- This link guides the thread take-up lever of a sewing head. It rocks about a fixed pin and carries a moving pin at its other end.
- Pin centres: 30 mm apart, both pins 6 mm.
- Each pin runs in a lined bush, 8 mm outside and 6 mm long, pressed into the link.
- Width along the pins: 8.3 mm between the faces that hold the link.
- In the same plane another link's eye, 9 mm in radius, passes with its centre 19.4 mm from the fixed pin.
- Motion: 3,000 cycles a minute, oil mist. Allow 300 N along the link.
- 60 a year.

At 3,000 cycles a minute the link's own mass loads its pins, so it is made of aluminium 7075-T6. The outline is cut by laser, and the two bores are reamed to 8 mm for the bushes.

Stock of 7.94 mm fills the 8.3 mm between the faces and leaves 0.36 mm of side play. It also holds the full 6 mm of each bush.

Both eyes have a radius of 6.5 mm, which leaves 2.5 mm round each bush. There the load gives 300 / (2 × 2.5 × 7.94) = 7.6 MPa, so the section is set by the press fit and not by strength. The passing eye clears the fixed end by 19.4 − 9 − 6.5 = 3.9 mm. The shank between the eyes is 7 mm wide.

Each bore has a 0.4 mm lead-in on one side for pressing.

The model, in CadQuery:

```python
"""Take-up rocker, drawn in its place in the sewing head.

The pins lie along y. The fixed pin is at x = -20, z = 208 (ROCKER_PIVOT), the moving pin at KNUCKLE.
"""

import math
import cadquery as cq


def polar(centre, radius, angle):
    return centre[0] + radius * math.cos(math.radians(angle)), centre[1] + radius * math.sin(math.radians(angle))


def meeting(p, a, q, b):
    """The point that lies a from p and b from q, right of the line from p to q."""
    d = math.dist(p, q)
    return polar(p, a, math.degrees(math.atan2(q[1] - p[1], q[0] - p[0]) - math.acos((a * a - b * b + d * d) / (2 * a * d))))


T8 = 7.94
LEAD = 0.4  # lead-in chamfer of seats
SHAFT_Z = 180
CRANK_R = 15
LINK_Y = 9.15
SMALL_EYE_D = 8
CRANK_PIN = (0, SHAFT_Z + CRANK_R)
ROCKER_PIVOT = (-20, 208)
COUPLER_L = 28
ROCKER_L = 30
KNUCKLE = meeting(CRANK_PIN, COUPLER_L, ROCKER_PIVOT, ROCKER_L)

eyes = cq.Workplane("XZ", origin=(0, LINK_Y, 0)).pushPoints([ROCKER_PIVOT, KNUCKLE])
angle = math.degrees(math.atan2(KNUCKLE[1] - ROCKER_PIVOT[1], KNUCKLE[0] - ROCKER_PIVOT[0]))
middle = ((ROCKER_PIVOT[0] + KNUCKLE[0]) / 2, LINK_Y, (ROCKER_PIVOT[1] + KNUCKLE[1]) / 2)

shank = (
    cq.Workplane("XZ", origin=middle)
    .transformed(rotate=(0, 0, angle))
    .rect(ROCKER_L, 7)
    .extrude(-T8)
)

rocker = (
    shank
    .union(eyes.circle(6.5).extrude(-T8))
    .cut(eyes.circle(SMALL_EYE_D / 2).extrude(-T8))
)

# lead-in of both seats
rocker = rocker.faces("<Y").edges(cq.selectors.RadiusNthSelector(0)).chamfer(LEAD)

result = rocker
```
